The on-off switch of a toy's hand controller sits deep in its case and needs a button that reaches the surface.

Take the top of the switch's stem as zero, on its axis, switch off, mm. The stem is 3.0 square. The switch's body, 8 square, has its top at −5. It latches and travels 1.5. The case has a round window on the same axis, 14.9 across at its lower face, at 4.7, narrowing upward by 1° a side, and its lower edge has a 0.3 chamfer, which opens the mouth to 15.5. The outer surface is at 8.3.

The button must be easy to find by thumb, stay above the surface when latched down, and not come out if a child pulls it. The case must never hold it down. Annual need: 50,000.

A 14 mm cap leaves about 0.45 mm all round in the window, so small errors in the board's position do not make it rub. Its crowned top stands 2.3 mm above the case, and 0.8 mm when latched.

The button grips the switch's stem by a square socket, 2.95 mm across and 2.5 mm deep, a light press. After the full 1.5 mm stroke the hub still clears the switch's body by 1 mm.

The press fit alone would not stop a child's pull, so a flange 16.4 mm across lies under the window. It starts 0.5 mm below the case and cannot be held down by it.

It is injection moulded in red ABS. A solid cap would sink on top, so it is hollow: a skin of about 1.3 mm, a separate hub, and the hub cored above the socket. The hub's wall is still 1.9 mm where it meets the top, half as thick again as the skin there, so a faint ring can sink into the crown. The core can't be widened to thin that wall, as it draws out through the socket. So the mould's crown has a fine spark-eroded texture, VDI 3400 Ref 30 (Ra 3.2 µm), which hides the ring and leaves the crown matt. The sides stay smooth, to slide in the window. The parting line lies on the flange, out of sight.

CAD program (CadQuery, mm):

```python
"""Power button. The top of the switch's stem, the brief's zero, lies at z = 9 here."""

import math
import cadquery as cq

DRAFT = 1.0
PRESS = 0.05
STICK_Z = 3
FLANGE_GAP = 0.5
POWER_D = 14
POWER_TOP = 19.6
POWER_SEAT = 13.7
POWER_STEM = 3
POWER_GRIP = 2.5
TX_BOARD_TOP = STICK_Z - 7
SWITCH_HEIGHT = 13

SWITCH_TOP = TX_BOARD_TOP + SWITCH_HEIGHT

r, flange = POWER_D / 2, POWER_SEAT - FLANGE_GAP

# the crown's radius, from its half width and its rise, and a point halfway along it
crown = ((r - 0.1) ** 2 + 1.3**2) / (2 * 1.3)
middle = (r - 0.1) / 2, POWER_TOP - crown + math.sqrt(crown**2 - ((r - 0.1) / 2) ** 2)

button = (
    cq.Workplane("XZ")
    .polyline([
        (0, POWER_TOP), (0, SWITCH_TOP - POWER_GRIP), (3, SWITCH_TOP - POWER_GRIP), (3.1, POWER_TOP - 1.5), (r - 1.4, POWER_TOP - 2.2), (r - 1.2, flange - 1),
        (r + 1.2, flange - 1), (r + 1.2, flange), (r, flange), (r - 0.1, POWER_TOP - 1.3),
    ])
    .threePointArc(middle, (0, POWER_TOP))  # the crown: spark-eroded in the mould, VDI 3400 Ref 30
    .close()
    .revolve(360, (0, 0, 0), (0, 1, 0))
)
button = (
    button.edges()
    .filter(lambda e: e.geomType() == "CIRCLE" and abs(e.radius() - r + 0.1) < 0.01)
    .fillet(0.6)
)

seat = (
    cq.Workplane("XY")
    .workplane(offset=SWITCH_TOP - POWER_GRIP)
    .rect(POWER_STEM - PRESS, POWER_STEM - PRESS)
    .extrude(POWER_GRIP)
)
pin = (
    cq.Workplane("XY")
    .workplane(offset=SWITCH_TOP)
    .circle((POWER_STEM - 0.2) / 2)
    .extrude(POWER_TOP - 1.3 - SWITCH_TOP, taper=DRAFT)
)

result = button.cut(seat).cut(pin)
```
